A signal cable has to cross the furnace's platform from rear to front, through a box of steel girders. The deck above and the plate below are welded on, so nobody can reach the cable inside. It must still be possible to replace it.

There are two such ways, 700 mm either side of the centre line and 90 below the deck's underside. The girders' outer faces are 1490 apart and their webs 9 thick; we drill the webs to suit your part. The cable is 5.7 across at most and is drawn in by its cut end, without a plug. Bought silicone bushes protect it at both mouths: they push into a 16 bore, have a 21 flange and leave 13 free.

The platform is stress relieved with your part in place, before the bushes go in. In service it is hot and dusty. We need 120 a year.

A cable that can't be reached needs a smooth, unbroken way from one girder to the other. I use one straight length of DN15 steel pipe, 21.3 × 2.6, sawn to 1510 and painted with the platform.

The pipe's 16.1 bore takes the push-in bushes, and its outside just covers their 21 flange. In the bush's 13 bore a 5.7 cable fills 19%, so it draws through easily.

The length is the 1490 over the girders plus 10 at each end. That gives the weld round the pipe a corner to lie in, and keeps it off the bush. Holes of 22.5 in the webs let the pipe slide through both girders from one side, since stock pipe of this size may measure up to 21.8 across.

S235 welds to the girders and goes through the stress relief with them, which a plastic conduit couldn't.

CAD program (build123d, mm):

```python
"""Platform conduit, drawn along z: z = 0 is its rear end, 10 behind the rear girder's outer face, and +z runs to the front."""

from build123d import *

BASE_TUBE = (200, 200, 8, 16)
TUBE = BASE_TUBE[0]
CHEEK_T = 10
BOX_Y = 745
CONDUIT = (21.3, 2.6)
CONDUIT_OUT = 10
CONDUITS = {"Platform conduit": 2 * (BOX_Y + CONDUIT_OUT), "Cross conduit": 1100, "Stand conduit": TUBE + 2 * (CHEEK_T + CONDUIT_OUT)}
X, Y, Z = Vector(1, 0, 0), Vector(0, 1, 0), Vector(0, 0, 1)
UP = (Align.CENTER, Align.CENTER, Align.MIN)


def on(at, z=Z, x=None):
    """The place at a point, with a piece's z (and x) along the given ways."""
    return Plane(origin=at, x_dir=x if x is not None else Y if abs(z.X) > 0.99 else (X - z * X.dot(z)), z_dir=z).location


size = CONDUIT
length = CONDUITS["Platform conduit"]
holes = ()

outside, wall = size
with BuildPart() as tube:
    Cylinder(outside / 2, length, align=UP)
    Cylinder(outside / 2 - wall, length, align=UP, mode=Mode.SUBTRACT)
    for way, z, d in holes:
        with Locations(on((0, 0, z), way)):
            Cylinder(d / 2, outside, align=UP, mode=Mode.SUBTRACT)

result = tube.part
```
